Part wanted: the link between wishbones and steering plate at each wheel of an 88 kg outdoor robot. 1,600 a year.

Datum: z from the ground, x along the robot from the axle line, y outward from the pivot line. Two wishbones pivot on 8 mm bolts along x, at z 163 and 195. Their bush flanges leave 96.2 mm between them, centred on x 0. The wishbones' cross bars come within 17 mm of the pivot line on the inboard side. The steering plate, 10 thick, lies on top with its underside at z 224. On it stands the damper's clevis, whose two M6 screws come down at x ±25, y 0 and need threads here. The damper carries the wheel's upward load; it pushes on the clevis at z 250, y 0, outward and down, 76 mm out for every 72 down.

The tyre stands at y 92. Allow 650 N upward and 300 N sideways at the ground. The plate must keep its place when it has been off.

The leaning damper pushes outward with 650 x 76 / 72 = 686 N. About the lower pivot this balances the wheel's upward load: 686 x 0.087 = 650 x 0.092 = 60 N m. The side force remains. It puts 300 x 0.163 / 0.032 = 1,530 N on the upper bolt and up to 1,530 + 300 + 686 = 2,516 N on the lower, shared by two legs. Each leg is 12 mm thick, so its 8 mm bore sees about 13 MPa.

The section is the same all along x, so at 1,600 a year it is extruded in 6061-T6, sawn to 96 mm and milled. It is a T: an 18 mm stem for the pivots under a head 30 mm wide and 15 high. The head stays 2 mm clear of the wishbones' bars. A milled window between the legs takes out about 185 g and leaves a 17 mm bridge, which holds the M6 threads.

Four M5 threads at x ±41, y ±9 clamp the plate near the head's edges, where they resist tilt best. Two 5 mm dowels between them, at x ±41, bring the plate back to its place.

The model, in build123d:

```python
"""Upright."""

import math
from functools import cache
from build123d import *

ADD = Mode.ADD
CUT = Mode.SUBTRACT
WAY = {"x": (1, 0, 0), "y": (0, 1, 0), "z": (0, 0, 1)}
SIDES = (-1, 1)
CENTRE = ((0, 0),)
PITCH = {2: 0.4, 2.5: 0.45, 3: 0.5, 4: 0.7, 5: 0.8, 6: 1, 8: 1.25, 10: 1.5}
TAP_DRILL = {2: 1.6, 2.5: 2.05, 3: 2.5, 4: 3.3, 5: 4.2, 6: 5, 8: 6.8, 10: 8.5}


def across(axis, at):
    """The sketch plane square to an axis: (y, z) across x, (x, z) across y, (x, y) across z."""
    return {"x": Plane.YZ.offset(at), "y": Plane.XZ.offset(-at), "z": Plane.XY.offset(at)}[axis]


def corners(u, v, centre=(0, 0)):
    return [(centre[0] + a * u, centre[1] + b * v) for a in SIDES for b in SIDES]


def both(half):
    """A symmetric outline from the corners of its +u half."""
    return [*half, *((-u, *rest) for u, *rest in reversed(half))]


def outline(points, grow=0):
    """A sketch through corners (u, v) or (u, v, radius), grown all round."""
    flat = [p[:2] for p in points]
    if sum(a[0] * b[1] - a[1] * b[0] for a, b in zip(flat, flat[1:] + flat[:1])) < 0:
        flat.reverse()
    with BuildSketch() as sketch:
        Polygon(*flat, align=None)
        for u, v, *radius in points:
            if radius and radius[0]:
                fillet(sketch.vertices().sort_by_distance((u, v, 0))[0], radius[0])
        if grow:
            offset(amount=grow, kind=Kind.INTERSECTION)
    return sketch.sketch


def rectangle(u0, u1, v0, v1, r=0):
    with BuildSketch() as sketch:
        with Locations(((u0 + u1) / 2, (v0 + v1) / 2)):
            w, h = abs(u1 - u0), abs(v1 - v0)
            if 2 * r >= min(w, h):
                SlotOverall(max(w, h), min(w, h), rotation=90 * (h > w))
            elif r:
                RectangleRounded(w, h, r)
            else:
                Rectangle(w, h)
    return sketch.sketch


def circles(d, spots=CENTRE):
    with BuildSketch() as sketch:
        with Locations(*spots):
            Circle(d / 2)
    return sketch.sketch


def pad(axis, sketch, start, end, mode=ADD):
    """Extrudes a sketch along an axis."""
    return extrude(across(axis, min(start, end)) * sketch, amount=abs(end - start), dir=WAY[axis], mode=mode)


def boss(axis, d, start, end, spots=CENTRE, mode=ADD):
    return pad(axis, circles(d, spots), start, end, mode)


def holes(axis, d, start, end, spots=CENTRE):
    return boss(axis, d, start, end, spots, CUT)


def tapped(axis, size, face, depth, spots=CENTRE):
    """Blind threads from a face, depth signed along the axis, with the tap drill three pitches deeper."""
    holes(axis, size, face, face + depth, spots)
    holes(axis, TAP_DRILL[size], face, face + depth + math.copysign(3 * PITCH[size], depth), spots)


PIN_FIT = 0.03
CARRIER_Z = 224
CARRIER_X = 48
PIVOT_Z = (163, 195)
PIVOT_D = 8
UPRIGHT_T = 18
UPRIGHT_LEG = 12
FORK_R = 6.5
UPRIGHT_HEAD, UPRIGHT_BRIDGE, UPRIGHT_SCREWS, UPRIGHT_THREAD, UPRIGHT_PINS, UPRIGHT_PIN = (30, 15), 17, corners(41, 9), 11.5, both([(41, 0)]), (5, 14, 6)
CLEVIS_SCREW_X = 25


def upright_section():
    """The extrusion: a stem for the pivots under a wide head."""
    width, height = UPRIGHT_HEAD
    return both([(UPRIGHT_T / 2, PIVOT_Z[0] - 9), (UPRIGHT_T / 2, CARRIER_Z - height), (width / 2, CARRIER_Z - height), (width / 2, CARRIER_Z)])


@cache
def make_upright(sawn=False):
    inner, bridge = CARRIER_X - UPRIGHT_LEG, CARRIER_Z - UPRIGHT_BRIDGE
    with BuildPart() as upright:
        pad("x", outline(upright_section()), -CARRIER_X, CARRIER_X)
        if not sawn:
            pad("y", rectangle(-inner, inner, 100, bridge, FORK_R), -UPRIGHT_T, UPRIGHT_T, CUT)
            holes("x", PIVOT_D, -CARRIER_X, CARRIER_X, [(0, z) for z in PIVOT_Z])
            holes("z", 6, bridge, CARRIER_Z, both([(CLEVIS_SCREW_X, 0)]))
            tapped("z", 5, CARRIER_Z, -UPRIGHT_THREAD, UPRIGHT_SCREWS)
            holes("z", UPRIGHT_PIN[0] - PIN_FIT, CARRIER_Z - UPRIGHT_PIN[2] - 1, CARRIER_Z, UPRIGHT_PINS)
    return upright.part


result = make_upright()
```
